Idle baths of xylene, ethanol or stain in a slide stainer need a loose cover that keeps vapour in and lifts off by hand. Taking the middle of the bath's rim as datum, the rim is 85 x 114 mm outside; the mouth is 82 x 109 mm with 7 mm corners, narrows at 25 degrees from the vertical over 4.8 mm and stays at least 76 x 103 mm for 20 mm below that; a vee notch 6.1 mm deep crosses the rim at the middle of each short side; neighbouring baths repeat every 98 mm across and 120 mm lengthwise; and racks pass 10 mm above the rim. While the machine works, up to 19 covers wait in one stack at most 109 mm high and must come apart easily; they are washed at up to 65 °C, and 4,000 are needed a year.

4,000 a year pays for an injection mould, and acetal stands the solvents and the wash.

The lid is a 1.5 mm plate with a dish sunk 7 mm into the bath's mouth. The dish has the mouth's own 25 degree slope and 0.2 mm of play a side, so it centres itself. It reaches below the 6.1 mm notches and shuts them, which a flat plate would leave open. Its walls and floor are also 1.5 mm, for even cooling.

At 88 mm wide, the plate overhangs the rim by 1.5 mm on each long side, where fingers catch it, and leaves 10 mm to the next lid.

Stacked lids nest. Left to themselves, their sloping walls would touch and wedge at a spacing of 1.5 / sin 25° = 3.5 mm. Two ribs along the long edges hold them 4.5 mm apart instead, so 19 lids stand 7 + 19 x 4.5 = 92.5 mm high. On a bath the ribs end 4.5 mm above the rim, 5.5 mm below a passing rack.

The model, in OpenSCAD:

```openscad
// Lid.

$fn = 96;

TROUGH_W = 78;
TROUGH_L = 105;
DRAFT = 1;
RIM_W = 85;
RIM_L = 114;
FLARE = 25;
LID_T = 1.5;
LID_DEEP = 7;
LID_STEP = 4.5;

// A rounded block on z = 0 whose sides lean inwards by taper degrees.
module rounded_block(w, l, r, h, taper) {
    hull()
        for (x = [-1, 1], y = [-1, 1])
            translate([x * (w / 2 - r), y * (l / 2 - r), 0])
                cylinder(h = h, r1 = r, r2 = r - h * tan(taper));
}

module rib(w, l, h, taper) {
    inset = 2 * h * tan(taper);
    linear_extrude(height = h, scale = [(w - inset) / w, (l - inset) / l])
        square([w, l], center = true);
}

// The flared mouth that leads a hanger into a trough, and centres its lid.
module funnel(top, depth, play = 0) {
    translate([0, 0, top])
        mirror([0, 0, 1])
            rounded_block(TROUGH_W + 4 - 2 * play, TROUGH_L + 4 - 2 * play,
                          7 - play, depth, FLARE);
}

module lid_room() {
    rise = LID_T / sin(FLARE);
    funnel(rise, rise + LID_DEEP - LID_T, 0.2);
}

difference() {
    union() {
        rounded_block(RIM_W + 3, RIM_L, 8, LID_T, DRAFT);
        // the next lid of a stack lies on these ribs
        for (side = [-1, 1])
            translate([side * (RIM_W + 1.2) / 2, 0, 0])
                rib(1.2, 80, LID_STEP, DRAFT);
        funnel(0, LID_DEEP, 0.2);
    }
    lid_room();
}
```
